Two of these make the field of a two-pole 24 V motor, 24,000 a year. Each is bonded inside a steel tube of 127 mm bore, centred at 0° and 180°. An armature core 92 mm in diameter and 50 mm long turns inside them, and wants an air gap between 0.5 and 1 mm. The tube has 104 mm of plain bore, with the core in its middle. Two 5 mm bolts run the full length at radius 58.5 mm, at 112° and 292°.

The winding is laid out for about 2.3 mWb a pole. At starting it carries up to 120 A, the supply's limit, in two paths through 300 evenly spread conductors, and this must not weaken the field for good. Expect -20 °C at a cold start and about 100 °C in service. The torque should be smooth at low speed, and cost matters.

Ferrite is the cheap choice, and there is room for enough of it. Each magnet is a 125° arc, 60 mm long, so it overhangs the core by 5 mm at each end. 2.3 mWb over its inner face is about 0.38 T, near the most that ferrite gives.

Starting current sets the thickness. At the tip, 62.5° from the centre, the armature pushes with 300 x 60 x 62.5/360 = 3125 A. Over 16.6 mm of magnet and 0.75 mm of air that is 180 kA/m, and driving its own flux through the gap costs the magnet about 14 more. The grade must therefore have an intrinsic coercivity of at least 300 kA/m at 20 °C. Ferrite loses about 0.3% of it for each degree of cooling, so at -20 °C some 260 is left. A cold start takes three quarters of that, and the field recovers.

It is pressed and sintered as one constant section, then ground on both arcs. The inner radius of 46.75 mm sets the gap. The outer one, 63.35 mm, leaves 0.15 mm for adhesive. The inner tips have 3 mm chamfers, so the field fades in and cogging is less; the outer edges have 1 mm. The arc's end passes more than 3 mm clear of the bolt.

The model, in CadQuery:

```python
"""Magnet."""

import cadquery as cq

SHELL_BORE = 127
CORE_D = 92
AIR_GAP = 0.75
MAGNET_L, MAGNET_ARC, MAGNET_BORE, MAGNET_D = 60, 125, CORE_D + 2 * AIR_GAP, SHELL_BORE - 0.3


def sleeve(radius, thickness, length, angle=360):
    """A piece of a cylinder's wall, centred on the x axis."""
    return (
        cq.Workplane("XZ")
        .moveTo(radius + thickness / 2, 0)
        .rect(thickness, length)
        .revolve(angle, (0, 0), (0, 1))
        .rotate((0, 0, 0), (0, 0, 1), -angle / 2)
    )


stock = 0

inside, outside = MAGNET_BORE / 2 - stock, MAGNET_D / 2 + stock
magnet = (
    sleeve(inside, outside - inside, MAGNET_L, MAGNET_ARC)
    .edges("|Z").edges("<X").chamfer(3)  # eased against cogging
    .edges("|Z").edges(">X").chamfer(1)
)

result = magnet
```
